At the tail of a quadcopter a satellite receiver, 21 mm square, must sit level with a clear view of the sky, with a compass 16 mm square and 13 mm high taped under it; together they weigh 13 g. The support is a flat shelf, 24.5 mm wide and 10 mm deep, with an M3 thread on its centre line 5 mm in from its rear edge. The compass has to hang clear behind that edge, and two leads 1.6 mm thick climb the shelf's rear face, a third of 1.2 mm comes from the compass, and all three must come through to the receiver. Full thrust loads the pair with about 0.4 N, the craft flies in dry weather, and 200 are needed a year.

With 0.4 N to carry, shape matters more than strength. A flat piece printed solid in PETG needs no tooling for 200 a year and nothing magnetic near the compass, apart from its one screw.

The foot has the shelf's size, 24.5 by 10 mm, and takes an M3 screw. It sits 0.5 mm further back than the shelf, and overhangs its rear edge by that much. The tray's centre lies 18.5 mm behind that screw, so the compass starts 5.5 mm behind the shelf's edge.

Foot and tray are joined by two arms 4 mm wide. Between them an opening 9 mm wide and 2.5 mm long lets the three leads come up side by side.

The tray is 22 by 21 mm, and both modules stick to it with tape, one on each face. Two ears stand 2.4 mm above it and leave 0.2 mm on each side of the receiver, so it goes on straight. The plate is 3.2 mm thick throughout and prints flat, without support.

CAD program (CadQuery, mm):

```python
"""Receiver bracket."""

import cadquery as cq

M3_CLEAR = 3.2
TAIL_SHELF = 10
BRACKET_Y, BRACKET_W, BRACKET_T, GPS_Y, GPS_W = 118, 24.5, 3.2, 136.5, 21
BOTTOM = (True, True, False)


def pair(x, y):
    return [(-x, y), (x, y)]


tray = GPS_Y - BRACKET_Y
shelf = (
    cq.Workplane("XY", origin=(0, 0.5, 0))
    .box(BRACKET_W, TAIL_SHELF, BRACKET_T, centered=BOTTOM)
    .edges("|Z")
    .fillet(1)
    .faces(">Z")
    .workplane(origin=(0, 0, 0))
    .hole(M3_CLEAR)
)
seat = (
    cq.Workplane("XY", origin=(0, tray, 0))
    .box(GPS_W + 1, GPS_W, BRACKET_T, centered=BOTTOM)
    .edges("|Z")
    .fillet(1.5)
)
arms = cq.Workplane("XY").pushPoints(pair(6.5, tray / 2)).rect(4, tray).extrude(BRACKET_T)
ears = (  # ears that locate the receiver
    cq.Workplane("XY")
    .pushPoints(pair(GPS_W / 2 + 1, tray))
    .rect(1.6, 10)
    .extrude(BRACKET_T + 2.4)
)

result = shelf.union(arms).union(seat).union(ears)
```
